- Holds a radio unit beside a drone's boom, out on the arm and away from the hub. Three an aircraft, each with a different unit; 600 a year.
- Datum: the arm's tip on the boom's axis; x outward, z up.
- Inner end: a flat on the boom's socket, with M2.5 threads at x = 14, z = ±11. The flat is 16.5 mm from the boom's axis, and the boom is a 30 mm tube.
- Outer end: the unit has M2.5 threads at x = 86, z = 3 and 18, and sits on the side away from the boom.
- The heaviest unit weighs 62 g, centred near x = 105. Flight loads reach 1.85 g, with steady rotor vibration.
- Aerials stand close by and must not be shielded.

Aerials nearby rule out a metal plate, so this is phenolic laminate, 2.5 mm thick. Both faces it joins are flat and parallel, and a flat plate lies between them without a bend. It passes the boom's tube with 1.5 mm to spare. The radio's screws go in from the boom's side, so their heads stand in that gap: button heads, 1.4 mm high, clear the tube, but cap heads of 2.5 mm would touch it. No key gets in there later, so the radio is screwed to the plate before the plate goes on the socket.

The plate is 32 mm high at the socket, wide enough for screws 22 mm apart. It then slopes up and narrows to 26 mm at the radio, whose pair of screws is centred 10.5 mm higher.

Two windows leave a diagonal strut between an upper and a lower edge. Some 16 mm of material remains at x = 22. Even if the whole load acted sideways, 1.1 N × 83 mm over 17 mm³ would make 5.4 MPa, a low level for something that shakes with a rotor.

It is routed and drilled from sheet, with corners of 2.2 mm or more for the cutter, and one shape serves all three units.

The part in CadQuery (millimetres):

```python
"""Radio bracket, drawn lying flat: y here is the brief's z, up. z = 0 is the face on the socket's flat, and z runs away from the boom."""

import cadquery as cq

PLATE_T = 2.5
BRACKET_SCREWS = [(14, -11), (14, 11)]
CLEAR = {2: 2.4, 2.5: 2.9, 3: 3.4, 4: 4.5}


def outline(points, r):
    """A polygon with rounded corners."""
    return cq.Workplane("XY").polyline(points).close().extrude(PLATE_T).edges("|Z").fillet(r)


RADIO_SCREWS = [(86, 3), (86, 18)]

bracket = (
    outline([(9, -16), (50, -16), (92, -2), (92, 24), (50, 16), (9, 16)], 4)
    .cut(outline([(20, 11), (58, 11), (20, -6)], 2.2))
    .cut(outline([(24, -11), (50, -11), (80, -1), (80, 14)], 2.2))
    .faces(">Z")
    .workplane(origin=(0, 0, 0))
    .pushPoints(BRACKET_SCREWS + RADIO_SCREWS)
    .hole(CLEAR[2.5])
)

result = bracket
```
